The roll axis of a robot wrist stops when a steel pin on the turning hub meets a fixed steel post. We need a cushion on the post, so that steel never hits steel.

All sizes are from the roll axis. The post is 6 mm across, parallel to the axis at 33.7 mm radius. The pin is also 6 mm across. It points outward from the hub, opposite the post at mid-travel, and must be stopped after ±161.5°. The hub's surface is at 27.5 mm radius and the fixed bore round everything at 40 mm. Along the axis there is 7.5 mm between a cover plate and a turning rim.

The stop force reaches 680 N. The cushion must not spin on its post or work loose. One per robot, 4,000 a year.

At the stop, the pin's centre line is 180 − 161.5 = 18.5° from the post. A round sleeve would touch it at one point and be cut into. I use a block whose ends are mitred by 18.5°, so the pin lies flat against it from either side.

The stop angle then sets the length: 19.2 mm on the outer side and 12.5 on the inner. The block is 10 mm wide, set 0.5 mm toward the hub, which leaves 0.7 mm to the hub. Its outer corners reach a radius of 39.4 mm, just inside the bore, so the block can't turn on its post. The height of 6.5 mm leaves 1 mm to the turning rim.

Polyurethane of 64 Shore D bears the load and spares the pins. The piece is sawn from strip with slanted cuts, then drilled 5.8 mm to grip the 6 mm post.

CAD program (FreeCAD, mm):

```python
"""Stop sleeve. Polyurethane, 64 Shore D; the fixed bore round it keeps it from turning.

Origin on the post's axis, at the end toward the turning rim; x points away from the roll axis, z toward the cover plate.
"""

import FreeCAD as App
import Part
from FreeCAD import Vector
from math import cos, radians, tan

ROLL_RANGE = 160
STOP_PIN_D = 6
STOP_POST_R = 33.7
STOP_SLEEVE = (5.8, 10, 6.5)
ROLL_STOP = ROLL_RANGE + 1.5
SLEEVE_INSET, SLEEVE_MITRE = 0.5, 180 - ROLL_STOP  # from the post toward the hub; each end lies flat on the hub's pin
SLEEVE_HALF = (STOP_POST_R - SLEEVE_INSET) * tan(radians(SLEEVE_MITRE)) - STOP_PIN_D / 2 / cos(radians(SLEEVE_MITRE))


bore, width, height = STOP_SLEEVE
side = [(x - SLEEVE_INSET, SLEEVE_HALF + x * tan(radians(SLEEVE_MITRE))) for x in (width / 2, -width / 2)]
points = [Vector(x, y, 0) for x, y in [*side, *[(x, -y) for x, y in reversed(side)]]]
sleeve = Part.Face(Part.makePolygon([*points, points[0]])).extrude(Vector(0, 0, height))
sleeve = sleeve.cut(Part.makeCylinder(bore / 2, height))

result = sleeve
Part.show(result)
```
